- Closes the top of a jack's ram, clamps the oil tank, and houses the lowering valve.
- Datum: the tank tube's top edge, heights upward.
- Tank: 82 mm outside, 76 mm bore at the top. A filler boss reaches in to 35.5 mm from the axis, at −26 mm.
- Cylinder: end at −29 mm; a 51.92 mm nose down to −42 mm, then male thread M56 × 2.
- Valve parts: 6 mm ball; stem with M12 × 1.25 thread at 12 to 27 mm and a sealed 9.9 mm land below; M5 × 5 orifice screw.
- Knob: 30 mm recess over the cap from 13 mm up to its roof at 27.5 mm. The tip of its M5 stop screw, at 18 mm, must allow two turns of opening and 2 mm of wear.
- Pressure in the cylinder: 81 MPa at most. Released oil returns to the tank.
- 1,500 a year.

The oil pushes the cap up over the full 52 mm seal: 81 × 2,124 = 172 kN. All of it goes through 15 mm of M56 × 2 thread, so I turn the cap from 42CrMo4. The skirt is 68 mm across. That clears the filler boss by 1.5 mm and leaves 6 mm of wall behind the O-ring groove, where the hoop stress is at most about 420 MPa.

An 82 mm flange, 5 mm thick, presses on the tank's edge, and a spigot with an O-ring seals its bore. Two 9 mm holes in the flange take a pin spanner.

The valve lies on the axis: orifice, 4 mm throat, ball seat, stem bore and thread, one above the other. A 5 mm cross hole leads the oil out to the tank. A 15° cone leads the stem's O-ring from the thread into its bore, where a square edge would cut it. The 29 mm boss has a groove 9.5 mm wide, which gives the stop screw its travel. The boss ends at 25 mm, 2.5 mm under the roof of the knob's recess, so the knob still clears it by 0.5 mm after the 2 mm of wear. If it ended at 26 mm, the knob would land on it 0.5 mm short of that wear, and the valve could then no longer shut.

The part in FreeCAD (millimetres):

```python
"""Cap. The tank's top edge, the brief's datum, lies at z = 311 here."""

import FreeCAD as App
import Part
from FreeCAD import Vector
from math import radians, tan

BLOCK_TOP = 62
TANK_D, TANK_TOP = 82, 311
TANK_LAND = 76
CAP_SPIGOT_L = 10
SPIGOT_D, TANK_GROOVE_D, TANK_RING_Z = TANK_LAND - 0.1, TANK_LAND - 4, (BLOCK_TOP + 8, TANK_TOP - 7.5)
RING_W = 3.3
BACKED_W = 4.6
CYL_RING_Z = 3.5
CYL_D = 56
CYL_NOSE = (52, 13)
CYL_FLOOR = 48
CYL_L = 234
CAP_BASE = 252
CAP_TOP = 316
CAP_BOSS = (29, 336)  # diameter and top, which the knob's recess still clears by 0.5 when the valve has worn by 2
SPANNER_R = 29
CAP_BODY_D, RELEASE_SEAT, RELEASE_PORT, RELEASE_SPARE = 68, 294, 296.5, 2  # the last is the wear that the stop screw's groove allows
JET_L = 5
STEM_PITCH = 1.25
STEM_RING_Z = 308
STEM_LEAD = 1.5  # a 15 degree cone leads the stem's O-ring from the thread's core into its bore
KNOB_SCREW_Z = 329
POINT = 140  # drill points. A ball seat is the edge of a throat in one, and is coined with its ball at assembly


def cone(d):
    """Length of a drill's point."""
    return d / 2 / tan(radians(POINT / 2))


CAP_FLOOR = CYL_FLOOR + CYL_L + 1
DOWN = (0, 0, -1)
ACROSS = (0, -1, 0)
CAP_STEM_HOLES = [((0, 0, CAP_BOSS[1]), DOWN, 10.8, 18, (12, STEM_PITCH, 16)), ((0, 0, CAP_BOSS[1]), DOWN, 10, CAP_BOSS[1] - STEM_RING_Z + 5),
                  ((0, 0, CAP_BOSS[1]), DOWN, 8, CAP_BOSS[1] - RELEASE_SEAT), ((0, 0, RELEASE_SEAT), DOWN, 4, 5)]
JET_HOLE = ((0, 0, CAP_FLOOR), (0, 0, 1), 4.2, JET_L + 3, (5, 0.8, JET_L + 1.5))
CAP_CROSS_HOLES = [((0, CAP_BODY_D / 2, RELEASE_PORT), ACROSS, 5, CAP_BODY_D / 2 - 2), *[((s * SPANNER_R, 0, CAP_TOP), DOWN, 9, 6) for s in (1, -1)]]


def spun(*steps):
    """Half section through (diameter, z) points, revolved about z."""
    points = [Vector(d / 2, 0, z) for d, z in steps]
    section = Part.Face(Part.makePolygon(points + points[:1]))
    return section.revolve(Vector(0, 0, 0), Vector(0, 0, 1), 360)


def shank(d, z0, z1, chamfer0=0.5, chamfer1=0.5):
    """(diameter, z) points of a length of shaft with chamfered ends."""
    return [*[(d - 2 * chamfer0, z0)] * bool(chamfer0), (d, z0 + chamfer0), (d, z1 - chamfer1), *[(d - 2 * chamfer1, z1)] * bool(chamfer1)]


def groove(d, root, z, width):
    return [(d, z), (root, z), (root, z + width), (d, z + width)]


def drilling(mouth, way, d, depth, thread=None):
    start = [(thread[0], 0), (thread[0], thread[2]), (d, thread[2])] if thread else [(d, 0)]
    drill = spun((0, 0), *start, (d, depth), (0, depth + cone(d)))
    drill.Placement = App.Placement(Vector(*mouth), App.Rotation(Vector(0, 0, 1), Vector(*way)))
    return drill


def cylinder_seat(floor, mouth):
    """Bore for an end of the cylinder: seal land with O-ring groove, thread relief, M56 x 2."""
    s, (nose, length) = 1 if mouth > floor else -1, CYL_NOSE
    land = floor + s * (length - 1)
    return [(nose, floor), *groove(nose, nose + 4, floor + s * CYL_RING_Z, s * BACKED_W), (nose, land - s), (nose + 1, land), (CYL_D + 0.5, land),
            (CYL_D + 0.5, land + s * 4), (CYL_D, land + s * 4), (CYL_D, mouth)]


(boss, top), spigot = CAP_BOSS, TANK_TOP - CAP_SPIGOT_L
(_, _, core, depth, _), (_, _, bore, _) = CAP_STEM_HOLES[:2]
cap = spun((0, CAP_FLOOR), *cylinder_seat(CAP_FLOOR, CAP_BASE), *shank(CAP_BODY_D, CAP_BASE, spigot, 1, 0), (SPIGOT_D - 1.6, spigot), (SPIGOT_D, spigot + 0.8),
           *groove(SPIGOT_D, TANK_GROOVE_D, TANK_RING_Z[1], RING_W), (SPIGOT_D, TANK_TOP), *shank(TANK_D, TANK_TOP, CAP_TOP, 0.4, 1.2), (boss, CAP_TOP),
           *groove(boss, 24, KNOB_SCREW_Z - 2.5 - RELEASE_SPARE, 5 + RELEASE_SPARE + 2 * STEM_PITCH), (boss, top - 0.5), (boss - 1, top), (0, top))
for hole in (*CAP_STEM_HOLES, *CAP_CROSS_HOLES, JET_HOLE):
    cap = cap.cut(drilling(*hole))
lead = top - depth - STEM_LEAD
cap = cap.cut(spun((0, lead), (bore, lead), (core, lead + STEM_LEAD), (0, lead + STEM_LEAD)))

result = cap.removeSplitter()
Part.show(result)
```
